- Carries a small radio inside a sealed, ball-shaped float.
- It is screwed to the flat end of a ballast weight, 70 across, with two M4 threads 52 apart, 10 deep. Datum: midway between them.
- Radio: 110 x 60 x 24, 160 g, with a 215 mm rod antenna on top. Its feet have two M3 clearance holes 102 apart, on a line square to that of the M4 threads. It sits flat, centred on the datum, and covers the M4 screws.
- Room: a circle of 250. On one long side a 4 mm lead passes about 57 from the datum.
- The float is thrown about in surf; no water gets in.
- Number: 20 a year.

The radio is longer than the ballast is wide, so its feet need something to stand on. A flat aluminium plate, 130 x 90 x 4, does it. It is cut by laser, tapped and anodised.

The two M4 screws lie under the radio, so they are countersunk: the sink takes 2.2 of the 4 mm, and the radio sits flat over them. The M3 threads run right through, 4 mm long, which is enough for a radio of 160 g.

At 130 long the plate goes 14 beyond each M3 hole. At 90 wide its edge lies 45 from the middle and clears the passing lead, whose near side is at about 55. Corners of 10 mm radius leave no points, but the edges are drawn square, and in surf the lead can swing against the long one. All edges round the outline must be broken by 0.5 mm, on both faces, before the plate is anodised.

The model, in build123d:

```python
"""Radio plate."""

import math
from typing import NamedTuple
from build123d import *

FOOT_T = 3.5
RADIO_PLATE = (130, 90, 4)
RADIO = (110, 60, 24)
COARSE = {3: 0.5, 4: 0.7, 5: 0.8, 6: 1, 8: 1.25, 12: 1.75}
CLEARANCE = {3: 3.4, 4: 4.5, 5: 5.5, 6: 6.6, 8: 9}
CAP_HEAD = {3: 5.5, 4: 7, 5: 8.5, 6: 10, 8: 13}
DOWN = (0, 0, -1)


class Holes(NamedTuple):
    """Like holes that enter at the points and run along one way."""
    points: list
    along: tuple
    d: float
    depth: float
    blind: bool = False
    tap: float = 0
    tap_depth: float = 0
    pitch: float = 0
    sink: float = 0
    counter: tuple = ()
    ream: bool = False


def clear(m, points, along, depth, sunk=False, counter=0):
    return Holes(points, along, CLEARANCE[m], depth, sink=round(2.24 * m, 2) * sunk, counter=(CAP_HEAD[m] + 1, counter) if counter else ())


def tapped(m, points, along, length, pitch=0, through=False):
    pitch = pitch or COARSE[m]
    return Holes(points, along, round((m - pitch) * 20) / 20 if m < 14 else round((m - pitch) * 4) / 4,
                 length if through else length + math.ceil(2 * pitch), not through, m, length, pitch)


def grid(xs, ys, z):
    return [(x, y, z) for x in xs for y in ys]


def both(v):
    return (-v, v)


def mouths(holes, sunk=0):
    """Each hole's place, its Z pointing out of the hole."""
    way = Vector(holes.along).normalized()
    return [Location(Plane(Vector(p) + way * sunk, z_dir=-way)) for p in holes.points]


def half_section(points):
    """The face between the points (radius, z), ready to revolve."""
    with BuildSketch(Plane.XZ) as section:
        Polygon(*points, align=None)
    return section.sketch


def drill(*groups):
    """Cuts holes in the part that is being built."""
    for h in groups:
        r = h.d / 2
        wall = [(r, 0)]
        if h.tap:
            wall = [(h.tap / 2, 0), (h.tap / 2, -h.tap_depth)] + [(r, -h.tap_depth)] * h.blind
        elif h.sink:
            wall = [(h.sink / 2, 0), (r, r - h.sink / 2)]
        elif h.counter:
            wall = [(h.counter[0] / 2, 0), (h.counter[0] / 2, -h.counter[1]), (r, -h.counter[1])]
        if h.blind or not h.tap:
            wall.append((r, -h.depth))
        cutter = Solid.revolve(half_section([(0, 0), *wall, (0, -h.depth - 0.6 * r * h.blind)]).face(), 360, Axis.Z)
        with Locations(*mouths(h)):
            add(cutter, mode=Mode.SUBTRACT)


def slab(length, width, radius, x=0, z=0):
    with BuildSketch(Plane.XY.offset(z)) as outline:
        with Locations((x, 0)):
            RectangleRounded(length, width, radius)
    return outline.sketch


def unit_screws(size):
    return clear(3, grid(both(size[0] / 2 - 4), [0], FOOT_T), DOWN, FOOT_T)


BALLAST_AT = grid([0], both(26), 0)
RADIO_PLATE_SCREWS = clear(4, [(x, y, RADIO_PLATE[2]) for x, y, _ in BALLAST_AT], DOWN, RADIO_PLATE[2], sunk=True)
RADIO_PLATE_HOLES = (RADIO_PLATE_SCREWS, tapped(3, [(x, y, RADIO_PLATE[2]) for x, y, _ in unit_screws(RADIO).points], DOWN, RADIO_PLATE[2], through=True))


def radio_plate_outline():
    return slab(RADIO_PLATE[0], RADIO_PLATE[1], 10)


with BuildPart() as plate:
    extrude(radio_plate_outline(), amount=RADIO_PLATE[2])
    drill(*RADIO_PLATE_HOLES)

result = plate.part
```
